The gantry of an open laser sheet cutter runs along two long beams, which also carry the cutting table. Design the right-hand one. Measure x from the machine's middle, y from the rear end plate, z from the floor (mm).
- End plates close it off at y 0 and 3685.
- Cross members 300 high, their tops at z 490, butt against its inner side at x 630.
- A rail beam 150 wide lies on top, its middle at x 800.
- Three legs, 150 square, stand below at x 705, y 242.5, 1842.5, 3442.5.
- M6 screws enter the top by 6: table posts at x 662, y 675, 1595, 2565, 3535; chutes at x 660, y 810, 1410, 1780, 2380, 2750, 3350.
- Load: 1.1 kN from the moving gantry, 2.5 kN from the table.
- The machine cuts holes true to 0.1, so the beam must not warp after machining.
- 200 a year.

The beam has to stay straight under a moving load, so I want a deep closed section. I take S235 box tube, 250 x 300 x 6 mm, sawn to 3685 mm. Its 300 mm match the cross members, which can be welded over their full height. Its 250 mm reach x 880, 5 mm past the rail beam's edge.

With the gantry midway between two legs, the beam bends by 1100 × 1600³ / (48 × 210 000 × 8.9 × 10⁷) = 0.005 mm.

Welding leaves stresses that would bend the frame once it is machined, so the whole frame is stress-relieved first. The end plates make the tube airtight, and a 9 mm vent in the middle of its outer side lets the hot air out.

The ten M6 holes are drilled and tapped after that. The 6 mm wall gives each screw six threads, so no nuts are needed inside a closed tube.

The part in CadQuery (millimetres):

```python
"""Right side beam, drawn about its own middle, which lies at x 755, y 1842.5, z 340 in the brief.

The y places among the constants count from 85 mm behind the beam's rear end.
"""

import cadquery as cq

REAR_Y = 75
FRONT_Y = 3780
MID_Y, SIDE_LENGTH = (REAR_Y + FRONT_Y) / 2, FRONT_Y - REAR_Y
DECK_Z, BED_IN, END_PLATE = 490, 630, 10
BED_Z = 190
BED_OUT = 880
BEAM_WALL = 6
BED_LENGTH, BED_HEIGHT = SIDE_LENGTH - 2 * END_PLATE, DECK_Z - BED_Z
BED_WIDTH = BED_OUT - BED_IN
BED_X = (BED_IN + BED_OUT) / 2
CROSS_Y = 620
CROSS_W = 150
BEARER = 90
ZONE = 820
ZONE_YS = [CROSS_Y + CROSS_W / 2 + BEARER + ZONE / 2 + k * (ZONE + CROSS_W) for k in range(3)]
CROSS_YS = [y + (ZONE + CROSS_W) / 2 for y in ZONE_YS]
VENT = 9
CHUTE_SCREWS = [(BED_IN + 30 - BED_X, y + dy - MID_Y) for y in ZONE_YS for dy in (-300, 300)]
TABLE_W = 1400
TABLE_Y0 = 735
POST_YS = [TABLE_Y0 + 25, *CROSS_YS]
POST_SCREWS = [(TABLE_W / 2 - 38 - BED_X, y - MID_Y) for y in POST_YS]
SCREW_D = 6

bore = (
    cq.Workplane("XY")
    .box(BED_WIDTH - 2 * BEAM_WALL, BED_LENGTH, BED_HEIGHT - 2 * BEAM_WALL)
    .edges("|Y")
    .fillet(BEAM_WALL / 2)
)
vent = cq.Workplane("YZ").circle(VENT / 2).extrude(BED_WIDTH)

beam = (
    cq.Workplane("XY")
    .box(BED_WIDTH, BED_LENGTH, BED_HEIGHT)
    .edges("|Y")
    .fillet(1.5 * BEAM_WALL)
    .cut(bore)
    .cut(vent)
)

# Tapped holes through the top wall
beam = (
    beam.copyWorkplane(cq.Workplane("XY", origin=(0, 0, BED_HEIGHT / 2)))
    .pushPoints(CHUTE_SCREWS + POST_SCREWS)
    .hole(SCREW_D, 2 * BEAM_WALL)
)

result = beam
```
